This block joins a robot's lift arm to its trailing squeegee and lets it swing 30° and roll 5° each way.

Origin: the upright swing pin's axis, at the upper face of the pin's head. The pin is 20 mm; the arm's underside is 40.0 mm above the head. Use polymer bushes 20 × 23 mm, 16.5 mm long, with 30 mm flanges 1.5 mm thick.

The roll pin runs lengthwise, 15.8 mm above the origin. It has a 20 mm shank and a 22 mm long M16 end, and its bearing begins 66 mm behind the axis. The squeegee's flat yoke lies 16 mm below the roll axis and must end the roll.

A window in the arm above is cut for a 10 mm stop pin, 36 mm behind the axis.

Worst load: a foot of 700 N, 247 mm behind the axis and 40 mm aside. Wet. 200 a year.

Two bush flanges take 3 mm of the 40, and 0.2 mm is left as play, so the block is 36.8 mm high. A 23 mm bore takes both bushes.

The roll pin's moment at the rear face is 700 × 181 = 127 N m. Its full shank therefore enters a reamed socket, 20 mm deep, and the M16 thread behind only pulls. About the socket's middle the lever is 191 mm, and the bearing pressure peaks at about 700 / (20 × 20) + 6 × 700 × 191 / (20 × 20²) = 102 MPa, which 6061-T6 bears.

The width sets the roll. The block's underside is 14.3 mm below the roll axis; with a half width of 20 mm, its lower edges meet the yoke at 5°.

The stop pin is pressed into a hole 12 mm deep from the top, which ends 2.5 mm above the M16 thread.

Milling suits one block with bores in two directions: bores from one side, facing from the other, then the socket on end.

CAD program (CadQuery, mm):

```python
"""Swing block.

The origin lies on the swing axis at the block's underside, 1.5 mm above the brief's origin; y points to the rear, z up.
BLOCK_Z and ROLL_Z are places on the robot, with heights from the floor.
"""

import cadquery as cq

GIMBAL_D = 20
GIMBAL_THREAD = 16
GIMBAL_SOCKET = 20
GIMBAL_BUSH = 23
SWING_STOP_R = 36
BLOCK_HALF, BLOCK_Y, BLOCK_Z, BLOCK_H, BLOCK_R = 20, (-19, 66), 60.7, 36.8, 5
ROLL_Z = 75

STOP_PIN = (10, 22)
BLOCK_THREAD, STOP_PIN_DEPTH, STOP_PIN_HOLE = GIMBAL_SOCKET + 25, 12, STOP_PIN[0] - 0.04

block = (
    cq.Workplane("XY", origin=(0, BLOCK_Y[0], 0))
    .box(2 * BLOCK_HALF, BLOCK_Y[1] - BLOCK_Y[0], BLOCK_H, centered=(True, False, False))
    .edges("|Z")
    .fillet(BLOCK_R)
    .copyWorkplane(cq.Workplane("XY", origin=(0, 0, BLOCK_H)))
    .hole(GIMBAL_BUSH)
    .pushPoints([(0, SWING_STOP_R)])
    .hole(STOP_PIN_HOLE, STOP_PIN_DEPTH)
    .copyWorkplane(cq.Workplane("ZX", origin=(0, BLOCK_Y[1], ROLL_Z - BLOCK_Z)))
    .cboreHole(GIMBAL_THREAD, GIMBAL_D, GIMBAL_SOCKET, BLOCK_THREAD)
)

result = block
```
